A bench instrument needs its top and left side covered, by a part that slides on from the rear and comes off only with a tool. Measured in mm from the centreline, the bezel's rear seam and the bench, it continues a bezel 216 wide whose top is at z 216, and runs back to y 370. The base inside is 211 wide, with its top at z 213.5, its floor's underside at z 10 and M4 nuts at x −98.5, y 60, 185 and 325. Above z 200 its right edge is cut back to x 104, and below z 19.5 it is only 209 wide, to clear the cover's bends. A separate right side panel, with its inner face at x 106.5 and its top edge at z 214.5, must be joined to it for good. Our press brake can't fold a deep U. The surface is wiped with water or 70% ethanol, and 600 are made a year.

This is a 1.5 mm steel sheet, laser-cut, bent three times and powder coated against the wiping. Folding top and both sides in one piece would give the deep U that the brake can't make, so the right side stays separate.

At the right edge the top turns down into a 15 mm lap, whose outer face lies at x 106.5 against the side panel. The two are spot welded there, which leaves no screws in sight. The left side runs down to a lip under the base's floor, reaching in to x −92. That leaves 6.5 mm from the screw holes' centres to its edge, and hides the screws below. The holes are 4.5 for M4.

The sheet starts at y 0.8, so a narrow gap at the bezel takes up bending and coating errors. Inside, 1 mm remains beside the base and above it, so the cover slides on without scraping.

CAD program (CadQuery, mm):

```python
"""Cover. Top and left side, with a lap for the right side."""

import cadquery as cq

M4_FREE = 4.5

WIDTH, TOP, DEPTH, SHEET, FOOT_H, SEAM, COVER_LIP, COVER_LAP = 216, 216, 370, 1.5, 10, 0.8, 16, 15
BOTTOM = FOOT_H - SHEET
COVER_SCREWS = [(-197 / 2, y) for y in (60, 185, 325)]

width, length, height = WIDTH - SHEET, DEPTH - SEAM, TOP - BOTTOM

# A closed sleeve of sheet, bent with inside radius SHEET
outside = (
    cq.Workplane("XY", origin=(-WIDTH / 2, SEAM, BOTTOM))
    .box(width, length, height, centered=False)
    .edges("|Y")
    .fillet(2 * SHEET)
)
inside = (
    cq.Workplane("XY", origin=(-WIDTH / 2 + SHEET, SEAM, BOTTOM + SHEET))
    .box(width - 2 * SHEET, length, height - 2 * SHEET, centered=False)
    .edges("|Y")
    .fillet(SHEET)
)

# Open at the bottom and right, leaving the lip below and the lap at the right
opening = cq.Workplane("XY", origin=(COVER_LIP - WIDTH / 2, SEAM, BOTTOM)).box(
    WIDTH, length, TOP - COVER_LAP - BOTTOM, centered=False
)

screw_holes = (
    cq.Workplane("XY", origin=(0, 0, BOTTOM))
    .pushPoints(COVER_SCREWS)
    .circle(M4_FREE / 2)
    .extrude(SHEET)
)

result = outside.cut(inside).cut(opening).cut(screw_holes)
```
